- Tall right-hand door before the bottles and wax baths of a tissue processor. Technicians reach past its edges daily.
- Datum: middle plane (x), door's outer face (y), ground (z), in mm.
- Opening: z 70 to 720, with 3 mm spacers on the pivots above and below and 0.5 mm of float. Outer side flush at x 355; 4 mm seam to the left door, centred on x 0.
- Pivot pins: 5 mm, at x 346, y 10. It swings 200° past the side panel, whose front is at y 23.
- A lip of the left door lies behind the free edge, its front at y 19.
- Bought latch M20 at x 38 and lock M16 at x 90, both z 393, bodies with two flats. Their cams turn at y 18.
- A magnet, 35 N on steel, stops the door at x 30, z 707.
- Splashes of solvent. 400 a year.

The magnet needs a ferrous door, so it is mild steel; 304 would hardly be held. A 1.5 mm sheet, laser cut and bent into a shallow pan 353 x 643.5 mm, gives a stiff door of about 3 kg. Powder coating protects it.

The pan is 17 mm deep, which leaves 1 mm to the cams turning behind it and 2 mm to the left door's lip. Shut over that lip, this door holds the left one too, so one latch serves both.

The pins pass through 5.4 mm holes in the top and bottom flanges. From the pivot, the bent outer corner reaches 12.2 mm, and the side panel stands 13 mm away, so the door can swing right round.

Both upright flanges end in a hem folded inward. Hands that reach for a bottle meet a fold there, not a cut edge. The cut-outs for latch and lock have two flats, which keep the bodies from turning when a knob or key is turned.

CAD program (build123d, mm):

```python
"""Right door. Here z = 0 is its lower edge, 73 mm above the ground; x and y are as in the brief."""

from itertools import pairwise
from build123d import *

SIDES = (-1, 1)
CUT = Mode.SUBTRACT
HALF = 355
FLOOR = 70
T = 1.5
RELIEF = 1
CORNER_GAP = 0.3
HEM_R, HEM_LEG = T / 2, 6                       # the doors' safe edges
RAIL_LOW = 720
DOOR, GAP, FLOAT, SEAM = 17, 3, 0.5, 2          # door depth, gap above and below, end float, half the middle seam
DOOR_WIDE = HALF - SEAM
TALL = RAIL_LOW - FLOOR - 2 * GAP - FLOAT
PIVOT_X = 346
PIVOT_Y = 10
PIN = 5
LOWER_LATCH = (38, 393)
LOCK = (90, 393)
PIVOTS = [(PIVOT_X * s, PIVOT_Y) for s in SIDES]


def block(x0, x1, y0, y1, z0, z1, mode=Mode.ADD):
    with Locations(((x0 + x1) / 2, (y0 + y1) / 2, (z0 + z1) / 2)):
        Box(abs(x1 - x0), abs(y1 - y0), abs(z1 - z0), mode=mode)


def rod(d, z0, z1, places=((0, 0),), mode=Mode.ADD):
    with Locations(*places), Locations((0, 0, (z0 + z1) / 2)):
        Cylinder(d / 2, abs(z1 - z0), mode=mode)


def slab(shape, z0, z1, places=((0, 0),), mode=Mode.ADD, taper=0):
    """An outline, raised from z0 to z1 at each place."""
    solid = Solid.extrude_taper(shape.face(), (0, 0, z1 - z0), taper) if taper else Solid.extrude(shape.face(), (0, 0, z1 - z0))
    with Locations(*places):
        add(Pos(0, 0, z0) * solid, mode=mode)


def plan(points):
    """A polygon; a third number rounds that corner."""
    with BuildSketch() as sketch:
        Polygon(*[p[:2] for p in points], align=None)
        for x, y, radius in [p for p in points if len(p) == 3]:
            fillet(sketch.vertices().sort_by_distance((x, y, 0))[0], radius)
    return sketch.sketch


def double_d(d):
    """A round with two flats, which keep a latch or lock from turning in its door."""
    with BuildSketch() as sketch:
        Circle(d / 2)
        Rectangle(d - 2, d + 2, mode=Mode.INTERSECT)
    return sketch.sketch


def fold(plane, points, start, end, t=T):
    """Sheet bent along points in plane, with its metal on their left, from start to end across it."""
    line = [Vector(p) for p in points]
    ways = [(b - a).normalized() for a, b in pairwise(line)]
    left = [Vector(-w.Y, w.X) for w in ways]
    other = [p + (a + b) * t / (1 + a.dot(b)) for p, a, b in zip(line, left[:1] + left, left + left[-1:])]
    radii = [(), *[(2 * t,) if a.cross(b).Z > 0 else (t,) for a, b in pairwise(ways)], ()]
    outline = [(p.X, p.Y, *r) for p, r in zip(line, radii)] + [(p.X, p.Y, *[3 * t - v for v in r]) for p, r in zip(other, radii)][::-1]
    across = plane.z_dir * sum(plane.z_dir)
    add(Solid.extrude((Pos(across * start) * (plane * plan(outline))).face(), across * (end - start)))


def pan(length, width, height, t=T):
    """A tray on z = 0 with four walls that meet corner to corner."""
    with BuildPart() as part:
        for plane, a, b in ((Plane.XZ, length / 2, width / 2), (Plane.YZ, width / 2, length / 2)):
            fold(plane, [(-a, height), (-a, 0), (a, 0), (a, height)], -b + 2 * t + RELIEF, b - 2 * t - RELIEF, t)
        x, y, inside = length / 2, width / 2, t + CORNER_GAP
        for s in SIDES:
            block(s * x, s * (x - t), inside - y, y - inside, 2 * t + RELIEF, height)
            block(inside - x, x - inside, s * y, s * (y - t), 2 * t + RELIEF, height)
    return part.part


def hem(way, length):
    """A flange's tip, folded back toward way along x."""
    r = HEM_R + T
    with BuildPart() as part:
        add(sleeve(2 * r, 2 * HEM_R, length))
        block(-r, r, -r, 0, 0, length, CUT)
        block(way * HEM_R, way * r, -HEM_LEG, 0, 0, length)
    return part.part


def sleeve(outside, inside, length):
    with BuildPart() as part:
        rod(outside, 0, length)
        rod(inside, 0, length, mode=CUT)
    return part.part


side = 1
foot = FLOOR
height = TALL
pivots = PIVOTS
cutouts = [(LOWER_LATCH, 20), (LOCK, 16)]
lip = None

r, low, high = HEM_R + T, 2 * T + RELIEF, height - 2 * T - RELIEF
beside_lip = [(low, lip[0] - T), (lip[1] + T, high)] if lip else [(low, high)]
with BuildPart() as part:
    add(Pos(side * (SEAM + DOOR_WIDE / 2), 0, height / 2) * Rot(-90, 0, 0) * pan(DOOR_WIDE, height, DOOR))
    for x, way, spans in ((side * HALF, -side, [(low, high)]), (side * SEAM, side, beside_lip)):
        block(x, x + way * T, DOOR - r, DOOR, 0, height, CUT)
        add([Pos(x + way * r, DOOR - r, z0) * hem(way, z1 - z0) for z0, z1 in spans])
    rod(PIN + 0.4, 0, height, pivots, CUT)
    for (x, z), d in cutouts:
        slab(double_d(d + 0.3), -T, 0, [Pos(x, 0, z - foot - GAP) * Rot(90, 0, 0)], CUT)

result = part.part
```
